Needed: 200,000 fittings a year that join a soft hose to a bicycle brake, for glycol brake fluid at up to 1 bar, and 3.5 bar by misuse.

The datum is the flat seat round the brake's port.

- Port: M5 x 0.8, threaded from the seat to 4 mm deep.
- Seal: a stock EPDM O-ring, 3.5 mm bore and 1.2 mm cord, carried by the fitting and squeezed against the seat to 0.9 to 1.0 mm high.
- Hose: silicone, 3 mm bore, 6 mm outside, pushed on by hand without a clamp. It must hold on the end away from the port.
- Some brakes carry such a hose instead of an open port. The same fitting then joins hose to hose.
- It is tightened by bare fingers, up to 0.2 N·m, often wet.
- The passage is at least 1.8 mm clear throughout, with no valve.

Joining hose to hose with a port fitting means that both ends must hold a hose. The thread's 5 mm crests stretch the 3 mm bore and grip it; the other end is a 4.6 mm barb with a 4 mm waist behind it. Its rounded tip just enters the free bore.

The thread end is 4.5 mm long. With the ring squeezed to 0.9 mm it reaches 3.6 mm into the port, clear of the bottom. The ring sits in an undercut 3.7 mm across and 1.3 mm wide, stretched 6%, against a shoulder that is flat to its 6 mm rim. The undercut is also the thread's run-out.

Round the 2 mm bore, the undercut leaves a 0.85 mm wall, where 0.2 N·m gives about 22 MPa of shear. Free-cutting brass takes that easily and turns well from bar.

A straight knurl of 6.6 mm gives wet fingers a hold. No metal stop limits the squeeze, so the user has to stop by feel.

CAD program (CadQuery, mm):

```python
"""Adapter. Z = 0 is its sealing shoulder, which the squeezed O-ring holds 0.9 to 1.0 mm off the port's seat; +Z points away from the port, toward the barb."""

import cadquery as cq

THREAD_D = 5
THREAD_CHAMFER = 0.5
THREAD_L = 4.5  # seals in a port 4 deep
UNDERCUT_D, UNDERCUT_W = 3.7, 1.3  # diameter to DIN 76; the O-ring is stretched on it and stays under the shoulder
BODY_D, ADAPTER_BORE, EDGE = 6, 2, 0.2
KNURL_D, KNURL_Z, KNURL_W, KNURL_TEETH, KNURL_DEPTH = 6.6, 5, 2.7, 26, 0.2
ROOT_D, ROOT_Z, WAIST_D, WAIST_Z = 4.7, 8.6, 4, 11.7
BARB_D, BARB_Z, TIP_D, TIP_Z = 4.6, 12.4, 3.4, 15
ROOT_BLEND, TIP_BLEND = 1, 0.3

bore = ADAPTER_BORE / 2

# Thread, undercut, a shoulder that is flat to its rim, body, band, neck and barb round a plain bore
outline = (
    cq.Sketch()
    .polygon([
        (bore, EDGE - THREAD_L), (bore + EDGE, -THREAD_L), (THREAD_D / 2 - THREAD_CHAMFER, -THREAD_L),
        (THREAD_D / 2, THREAD_CHAMFER - THREAD_L), (THREAD_D / 2, -UNDERCUT_W),
        (UNDERCUT_D / 2, -UNDERCUT_W), (UNDERCUT_D / 2, 0), (BODY_D / 2, 0), (BODY_D / 2, KNURL_Z),
        (KNURL_D / 2, KNURL_Z + (KNURL_D - BODY_D) / 2), (KNURL_D / 2, KNURL_Z + KNURL_W),
        (ROOT_D / 2, ROOT_Z), (WAIST_D / 2, WAIST_Z), (BARB_D / 2, BARB_Z), (TIP_D / 2, TIP_Z),
        (bore + EDGE, TIP_Z), (bore, TIP_Z - EDGE), (bore, EDGE - THREAD_L),
    ])
    .vertices(cq.selectors.NearestToPointSelector((ROOT_D / 2, ROOT_Z, 0)))
    .fillet(ROOT_BLEND)
    .reset()
    .vertices(cq.selectors.NearestToPointSelector((TIP_D / 2, TIP_Z, 0)))
    .fillet(TIP_BLEND)
    .reset()
)
adapter = cq.Workplane("XZ").placeSketch(outline).revolve(360, (0, 0, 0), (0, 1, 0))

# Straight knurl
knurl = (
    cq.Workplane("XY", origin=(0, 0, KNURL_Z))
    .polarArray(KNURL_D / 2, 0, 360, KNURL_TEETH)
    .polygon(4, 2 * KNURL_DEPTH)
    .extrude(ROOT_Z - KNURL_Z)
)

result = adapter.cut(knurl)
```
